On top of a drone sits a satellite receiver that needs a weather cover. Positions in mm from the cover's centre on the flat top plate, (x left,y rear).

- The receiver is 32 x 32, centred. Its antenna patch, 25 x 25 at (0,-2), reaches 7.5 mm above the plate and must see the sky.
- Its lead comes up through a grommet 10.4 mm across at (10,21.5), inside the cover.
- Two 2.9 x 9.5 thread-forming screws come from below through the 2 mm plate at (0,±25).
- Bolts with 7 mm washers stand at (±34.5,5.8). Keep clear of them.
- Full sun, rain, -10 to 40 °C.
- 4,000 a year.

Satellite signals must pass through the cover, so it has to be plastic, and full sun makes ASA the right one. I mould it in two plates with a 1.6 mm wall.

The neighbours fix the width closely. The bolts' washers begin 31.5 mm from the centre, and the grommet's lip reaches out to 28.9 mm. A round cover 62 mm across fits between them, with about 0.5 mm to spare on each side.

The top is a shallow dome, 12.5 mm high at the middle, so rain runs off. Over the farthest corner of the patch about 1.9 mm of air remains.

Two 6 mm bosses take the screws. The screws reach 7.5 mm into them, so the 2.4 mm cored holes are 8.3 mm deep. Nothing breaks the outer surface, and water has no way in from above. At its foot a bare rim would only rest on the flat plate, held at two points, and rain lying there would creep under it to the receiver. So I bed the rim in a 1 mm bead of neutral-cure silicone, laid all round along its inner edge before the cover is screwed down. It has to be the inner edge because two 3.2 mm peg holes in the plate, at (±14,-28.2), run under the rim and leave only 0.5 mm of it bearing there. What squeezes out, or into those holes, is wiped off before it sets, so that the washers and the pegs still seat. Whenever the cover comes off, the bead is cut and laid afresh.

The part in build123d (millimetres):

```python
"""Receiver cover. The disc over the satellite receiver."""

import math
from build123d import *

DRAFT = 1
FINE_DRAFT = 0.6
COVER_WALL = 1.6
PILOT = {1.6: 1.3, 2.2: 1.8, 2.9: 2.4}  # for thread-forming screws
GNSS_Y = -172
GNSS_D = 62
GNSS_SIDE = 9
GNSS_H = 12.5
GNSS_SCREW_Y = 25


def bosses(places, d, start, end, draft=DRAFT):
    """Round bosses or cored holes, d across at their start."""
    with BuildPart() as cones:
        for x, y in places:
            with BuildSketch(Plane((x, y, 0), (1, 0, 0), (0, -1, 0))):
                tip = d / 2 - abs(end - start) * math.tan(math.radians(draft))
                with BuildLine():
                    Polyline((0, start), (d / 2, start), (tip, end), (0, end), close=True)
                make_face()
            revolve(axis=Axis((x, y, 0), (0, 0, 1)))
    return cones.part


def within(origin, points):
    return [(x - origin[0], y - origin[1]) for x, y in points]


GNSS_SCREWS = [(0, GNSS_Y + side * GNSS_SCREW_Y) for side in (-1, 1)]

def dome(r, side, top):
    with BuildPart() as body:
        with BuildSketch(Plane.XZ) as half:
            with BuildLine():
                rim = (r - side * math.tan(math.radians(2 * DRAFT)), side)
                Polyline((0, top), (0, 0), (r, 0), rim)
                TangentArc((0, top), rim, tangent=(1, 0))
            make_face()
            fillet(half.vertices().sort_by_distance((*rim, 0))[0], r - GNSS_D / 2 + 2.5)
        revolve(axis=Axis.Z)
    return body.part
places = within((0, GNSS_Y), GNSS_SCREWS)
with BuildPart() as cover:  # its rim is bedded on the plate in a bead of silicone
    add(dome(GNSS_D / 2, GNSS_SIDE, GNSS_H))
    add(dome(GNSS_D / 2 - COVER_WALL, GNSS_SIDE - COVER_WALL, GNSS_H - COVER_WALL), mode=Mode.SUBTRACT)
    add(bosses(places, 6, GNSS_SIDE + 0.3, 0))
    add(bosses(places, PILOT[2.9], 0, GNSS_SIDE - 0.7, FINE_DRAFT), mode=Mode.SUBTRACT)

result = cover.part
```
